- Job: the mouth of a spin dryer's bowl. An inflatable seal in the door grips its bore, which both seals the bowl and locks the door.
- Datum: front face of the faceplate, on the bowl's axis.
- Faceplate: 4 mm thick, with a hole of 298.2 mm. Trough's end plate: 2 mm thick, 18 mm back; it lies against the ring from below, with an edge of 149 mm radius.
- Behind it, from 20 mm back, comes the bowl's shell: bore 292 mm, wall 2 mm. Water must run from one to the other without a step.
- The ring is welded to faceplate, trough end and shell.
- Door seal: touches between 7 mm behind the datum and 1 mm in front. It is 289 mm across when vented, has 1.5 mm of stroke and is blown up to 1.3 bar.
- Two rubber bumpers on the door land 6 mm in front of the datum, 148 mm from the axis.
- A rotor of 272 mm must pass through.
- Deionized water, dilute peroxide, nitrogen at 80 °C.
- Quantity: 200 a year.

The seal has only 1.5 mm of stroke, so the bore must be round. A ring that is merely rolled would not be sure to give that. This one is rolled from 316L strip, welded, and then turned all over. Welding it to its neighbours can pull it out of round again, so the bore must be measured after that too, and trued if it is out.

The bore is 292 mm, the same as the shell's, so no step holds water. It also leaves 10 mm round the rotor. The outside is 298 mm, to fit the faceplate's hole.

That makes a 3 mm wall. Even if only the band under the seal carried the pressure, its hoop stress would be 0.13 x 146 / 3 = 6 N/mm².

The ring is 26 mm long: 20 mm back to the shell and 6 mm forward to the door's bumpers. The forward part also carries the bore 4.2 mm past the seal, up to its chamfer. The bore is plain, because the seal holds by friction and must slip out freely when vented. Both front edges have 0.8 mm chamfers, which leave a 1.4 mm flat for the bumpers.

The model, in OpenSCAD:

```openscad
// Bowl rim.

$fn = 360;

BOWL_R = 146;
RIM_R = 149;
RIM_OUT = 6;
RIM_D = 20;
CHAMFER = 0.8;

rotate_extrude()
    polygon([
        [BOWL_R, -RIM_D],
        [RIM_R, -RIM_D],
        [RIM_R, RIM_OUT - CHAMFER],
        [RIM_R - CHAMFER, RIM_OUT],
        [BOWL_R + CHAMFER, RIM_OUT],
        [BOWL_R, RIM_OUT - CHAMFER]
    ]);
```
